Insulating body of a 35 kV transformer bushing well. Heights run from the socket's mouth (0) into the tank.

- Socket for a rubber insert: 43.8 mm at 0, narrowing 2.5° a side, 73 deep; central post 24.5 across, top at 53.
- Copper conductor on the axis: 15 mm diameter from 52.7 to 84, knurled at 56 to 69, with an 18 mm ring at 72 to 76, then 10.5 mm to 89.4. Hold it against 23 N m and 900 N toward the mouth. Its buried length comes coated with a sealing compound that bonds to copper and plastic.
- Tank face at 32.7; 65 mm hole in 5 mm plate.
- Gasket 64 x 76 x 5.5 mm, squeezed 20 to 35%.
- Clamp, 72.1 mm bore, presses at 19 and earths the outside of neck and flange; its studs leave 101 mm between them.
- A push-on cover grips at 8, where it needs 67.5 mm diameter.
- Oil at 105 °C and 1 bar on the tank side; damp air outside.
- 200,000 a year.

Hot oil, damp and high voltage point to PPS-GF40, and the volume to injection moulding, done round the conductor so that plastic grips its knurl and ring. The grip alone would let oil creep out along the copper; the sealing compound stops it.

Even walls drive the shape. The socket is a 3.2 mm cup, because filling the whole tank hole would make it over 11 mm thick and sink the sealing cone. Twelve ribs, 0.9 mm thick at the top and thicker toward the mouth, guide it into the hole at about 63.2 mm across. Pockets open to the oil run down between cup and neck, so no air lies there. Twelve more pockets core the flange from the clamp side. These hold air, so neck and flange get a matt conductive coat, earthed by the clamp, that keeps the voltage out of it.

The gasket seat is 4 mm deep inside a rim that meets the tank, which fixes the squeeze at 27%. The post leaves 4.75 mm of plastic round the 15 mm copper. A lug beside the conductor takes the gate and feeds this thickest region. Long faces have draft for a two-part mould.

CAD program (build123d, mm):

```python
"""Body."""

from math import hypot, radians, tan
from build123d import *

WALL = 3.2
DRAFT, RIB_DRAFT = 1, 0.5
EDGE_R, CORNER_R, ROOT_R = 0.4, 1, 1.5
MOUTH_D, SOCKET_TAPER, SOCKET_DEPTH, TROUGH_R = 43.8, 2.5, 73, 2.8
DATUM_Z, POST_D, POST_TAPER = 52.7, 24.5, 2
POST_Z = DATUM_Z + 0.3
NECK_D, NECK_R = 67.2, 3
FLANGE_D, CLAMP_Z, TANK_Z = 91, 19, 32.7
LIP_D, LIP_H, LIP_BLEND = 92.5, 2, 1
LIP_Z = TANK_Z - LIP_H
WEB_T, POCKET_LEDGE = 2, 0.1
SEAT_D, SEAT_DEPTH = 84, 4
SEAT_Z = TANK_Z - SEAT_DEPTH
SHANK_D, PILOT_T = 63.5, 1.3
CUP_Z, CUP_R = SOCKET_DEPTH + WALL, TROUGH_R + WALL
BOSS_D, BOSS_Z = 24.5, 84
CONE_D, CONE_Z = 19.5, 87
PAD_D, PAD_Z = 15.5, 88
GATE_Y, GATE_LUG_W = 13, 5  # a lug behind the stud takes the gate and feeds the thickest wall
RIBS, RIB_T, RIB_TAPER, RIB_ROOT_R = 12, 0.9, 6.5, 0.5
LAND_D, LAND_Z, LAND_PROUD = 63.3, 38.5, 0.3
KNEE_Z, KNEE_R = 76.5, 10
STEP_D, STEP_Z, RIB_Z = 35.5, 82, 83.3
COLLAR_D, COLLAR_Z = 10.5, 89.4
CONTACT_R = 0.2
BARREL_D, BARREL_Z = 15, 84
ANCHOR_D, ANCHOR_Z0, ANCHOR_Z1 = 18, 72, 76  # takes push and pull


def lean(height, angle=DRAFT):
    """How far a face at this angle to the axis moves over a height."""
    return height * tan(radians(angle))


def socket_r(z):
    return MOUTH_D / 2 - lean(z, SOCKET_TAPER)


def neck_r(z):
    return NECK_D / 2 + lean(z)


def outline(*corners):
    """A half section through corners (r, z), or (r, z, radius) where they are rounded."""
    with BuildSketch(mode=Mode.PRIVATE) as section:
        with BuildLine():
            Polyline([corner[:2] for corner in corners], close=True)
        make_face()
        for r, z, radius in (corner for corner in corners if len(corner) == 3):
            fillet(section.vertices().sort_by_distance((r, z, 0))[0], radius)
    return section.sketch


def shank_rib():
    """One rib: rooted in the neck, with a raised land for the tank hole, a taper, a knee and a step up to the boss."""
    land_r = LAND_D / 2 - lean(LAND_Z - TANK_Z)
    taper_r, taper_z = land_r - LAND_PROUD, LAND_Z + 2 * LAND_PROUD
    step_r = STEP_D / 2 + EDGE_R
    with BuildPart() as rib:
        with BuildSketch(Plane.XZ):
            add(outline((BARREL_D / 2, WALL / 2), (LAND_D / 2, WALL / 2), (LAND_D / 2, SEAT_Z), (land_r, LAND_Z),
                        (taper_r, taper_z), (taper_r - lean(KNEE_Z - taper_z, RIB_TAPER), KNEE_Z, KNEE_R),
                        (step_r, STEP_Z), (STEP_D / 2, RIB_Z), (BARREL_D / 2, RIB_Z)))
        extrude(amount=WALL, both=True)
        with BuildSketch(Plane.YZ):
            Trapezoid(RIB_T + 2 * lean(RIB_Z, RIB_DRAFT), PAD_Z, 90 - RIB_DRAFT, align=(Align.CENTER, Align.MIN))
        extrude(amount=SHANK_D, mode=Mode.INTERSECT)
        flanks = rib.faces().sort_by(SortBy.AREA)[-2:]
        fillet([e for e in flanks.edges() if e.center().X > step_r and e.center().Z > WALL], EDGE_R)
    return rib.part


def flange_pocket():
    """The room between two webs on the clamp side of the flange."""
    with BuildPart() as pocket:
        with BuildSketch(Plane.XY.offset(CLAMP_Z)) as mouth:
            Circle(SEAT_D / 2)
            Circle(neck_r(CLAMP_Z) + POCKET_LEDGE, mode=Mode.SUBTRACT)
            split(bisect_by=Plane.ZX.offset(WEB_T / 2))
            split(bisect_by=Plane.XZ.rotated((0, 0, 360 / RIBS)).offset(WEB_T / 2))
            fillet(mouth.vertices(), ROOT_R)
        extrude(amount=SEAT_Z - WALL - CLAMP_Z, taper=DRAFT)
        fillet(pocket.faces().sort_by(Axis.Z)[-1].edges(), CORNER_R)
    return pocket.part


def stud_middle():
    """The length of the stud that the body is moulded round and bonded to: barrel, anchor and collar."""
    barrel_r, anchor_r, collar_r = BARREL_D / 2, ANCHOR_D / 2, COLLAR_D / 2
    with BuildPart() as middle:
        with BuildSketch(Plane.XZ):
            add(outline((0, DATUM_Z), (barrel_r, DATUM_Z, CONTACT_R),
                        (barrel_r, ANCHOR_Z0, EDGE_R), (anchor_r, ANCHOR_Z0, CORNER_R),
                        (anchor_r, ANCHOR_Z1, CORNER_R), (barrel_r, ANCHOR_Z1, EDGE_R), (barrel_r, BARREL_Z, CORNER_R),
                        (collar_r, BARREL_Z, CORNER_R), (collar_r, COLLAR_Z, EDGE_R), (0, COLLAR_Z)))
        revolve(axis=Axis.Z)
    return middle.part


rib, pocket, stud_room = shank_rib(), flange_pocket(), stud_middle()
pilot_r = SHANK_D / 2 - PILOT_T
with BuildPart() as body:
    with BuildSketch(Plane.XZ):
        add(outline(
            # neck, flange and lip
            (0, 0), (neck_r(0), 0, NECK_R), (neck_r(CLAMP_Z), CLAMP_Z),
            (FLANGE_D / 2 - lean(LIP_Z - CLAMP_Z), CLAMP_Z, CORNER_R), (FLANGE_D / 2, LIP_Z - LIP_BLEND),
            (LIP_D / 2, LIP_Z), (LIP_D / 2 - lean(LIP_H), TANK_Z, EDGE_R),
            # gasket seat and pilot
            (SEAT_D / 2, TANK_Z, EDGE_R), (SEAT_D / 2 - lean(SEAT_DEPTH), SEAT_Z, ROOT_R),
            (SHANK_D / 2 + lean(SEAT_DEPTH), SEAT_Z, EDGE_R), (SHANK_D / 2, TANK_Z), (pilot_r, TANK_Z),
            # oil pockets, down into the neck
            (pilot_r - lean(TANK_Z - WALL), WALL, ROOT_R), (socket_r(WALL) + WALL, WALL, ROOT_R),
            # cup, boss and pad
            (socket_r(CUP_Z) + WALL, CUP_Z, CUP_R), (BOSS_D / 2 + lean(BOSS_Z - CUP_Z), CUP_Z, ROOT_R),
            (BOSS_D / 2, BOSS_Z), (CONE_D / 2, CONE_Z, ROOT_R),
            (PAD_D / 2, CONE_Z), (PAD_D / 2, PAD_Z, EDGE_R), (0, PAD_Z)))
    revolve(axis=Axis.Z)
    with PolarLocations(0, RIBS):
        add(rib)
    # blend the ribs into the cup's outside
    cup = body.faces().filter_by(lambda f: abs(hypot(f.center().X, f.center().Y) - socket_r(f.center().Z) - WALL) < 0.01)
    fillet([e for e in cup.edges() if e.length > TANK_Z], RIB_ROOT_R)
    # gate lug
    with BuildSketch(Plane.XY.offset(PAD_Z)), Locations((0, GATE_Y / 2)):
        SlotCenterToCenter(GATE_Y, GATE_LUG_W, rotation=90)
    extrude(amount=CUP_Z - WALL / 2 - PAD_Z, taper=-DRAFT)
    with PolarLocations(0, RIBS, start_angle=180 / RIBS):
        add(pocket, mode=Mode.SUBTRACT)
    # socket, with its lead-in and the trough round the post
    with BuildSketch(Plane.XZ):
        add(outline((0, 0), (socket_r(0) + EDGE_R, 0), (socket_r(EDGE_R), EDGE_R),
                    (socket_r(SOCKET_DEPTH), SOCKET_DEPTH, TROUGH_R),
                    (POST_D / 2 + lean(SOCKET_DEPTH - POST_Z, POST_TAPER), SOCKET_DEPTH, TROUGH_R),
                    (POST_D / 2, POST_Z, CORNER_R), (0, POST_Z)))
    revolve(axis=Axis.Z, mode=Mode.SUBTRACT)
    add(stud_room, mode=Mode.SUBTRACT)

result = body.part
```
